Stacked into two rows, each 12.5 mm long, this sheet forms the core that carries a servo rotor's magnets. From the axis, the shaft offers a 17.98 mm seat with a lengthwise groove 3 mm wide, its floor 8.1 mm out; ten magnets a row, each spanning 32.4° and 3 mm thick, must end at 34.2 mm across and be placed within 0.2°, and the two rows, made of the same sheet, must stand 3° apart. A row passes on 0.95 N m at peak and turns at up to 4500 r/min, the whole rotor's inertia must stay below 0.3 kg cm², and 2.88 million are needed a year, besides a different sheet that closes each stack.

The field hardly changes in a rotor that turns with it, so 0.5 mm electrical steel is thin enough. It is stamped, 28.2 mm across, which leaves 3 mm for the magnets.

Ten ribs, 0.8 mm wide and 0.5 mm high, stand between the magnets. The space there is about 0.89 mm at the core, so a magnet can shift by 0.045 mm, or 0.18°.

A tang 2.95 mm wide drops into the shaft's groove. The poles lie 1.5° off the tang's line; when the second stack is turned over, the offset changes sides and the rows stand 3° apart. One die serves both.

Ten 3.2 mm holes lie under the middles of the poles, where the flux parts to both sides and needs least iron. They take about 0.02 kg cm² off the rotor. Between them five pegs, 1.5 mm across and 0.3 mm high, lock each sheet to the next.

The model, in build123d:

```python
"""Rotor lamination."""

import math
from build123d import *

CORE_SEAT_D = 18
TANG_W = 2.95
TANG_AT = 8.2
POLES, STAGGER = 10, 3  # two rows of magnets, turned against cogging
ROTOR_D = 34.2
MAGNET_T = 3
ROTOR_SHEET_T = 0.5
FENCE_W, FENCE_H = 0.8, 0.5  # ribs that place each magnet within 0.2 degree
LIGHT_R, LIGHT_D, ROTOR_DIMPLE = 11.4, 3.2, (1.5, 0.3)  # holes under the poles keep the rotor's inertia to 0.27 kg cm2
DIMPLE_GRIP = 0.01
BASE = (Align.CENTER, Align.CENTER, Align.MIN)


def polar(radius, angle):
    return radius * math.cos(math.radians(angle)), radius * math.sin(math.radians(angle))


def circle_of(radius, count, start=0):
    return [polar(radius, start + 360 * k / count) for k in range(count)]


ROTOR_CORE_D = ROTOR_D - 2 * MAGNET_T
POLE_TURN = -STAGGER / 2  # from the tang, so that the second stack, turned over, gives the stagger
LIGHT_HOLES = circle_of(LIGHT_R, POLES, POLE_TURN)
ROTOR_DIMPLES = circle_of(LIGHT_R, POLES // 2, POLE_TURN + 180 / POLES)


def rotor_outline():
    with BuildSketch() as sheet:
        Circle(ROTOR_CORE_D / 2)
        with PolarLocations(ROTOR_CORE_D / 2, POLES, POLE_TURN + 180 / POLES):
            RectangleRounded(2 * FENCE_H, FENCE_W, ROTOR_SHEET_T / 2)
        Circle(CORE_SEAT_D / 2, mode=Mode.SUBTRACT)
        with Locations((CORE_SEAT_D / 2, 0)):  # tang
            RectangleRounded(CORE_SEAT_D - 2 * TANG_AT, TANG_W, ROTOR_SHEET_T / 2)
        with Locations(*LIGHT_HOLES):
            Circle(LIGHT_D / 2, mode=Mode.SUBTRACT)
    return sheet.sketch


plan = rotor_outline()
thick = ROTOR_SHEET_T
places = ROTOR_DIMPLES
dimple = ROTOR_DIMPLE
first = False

d, high = dimple
with BuildPart() as sheet:
    extrude(plan, amount=thick)
    with Locations(*places):
        Cylinder(d / 2, thick if first else high, align=BASE, mode=Mode.SUBTRACT)
    if not first:
        with Locations(*[(x, y, thick) for x, y in places]):
            Cylinder((d + DIMPLE_GRIP) / 2, high, align=BASE)

result = sheet.part
```
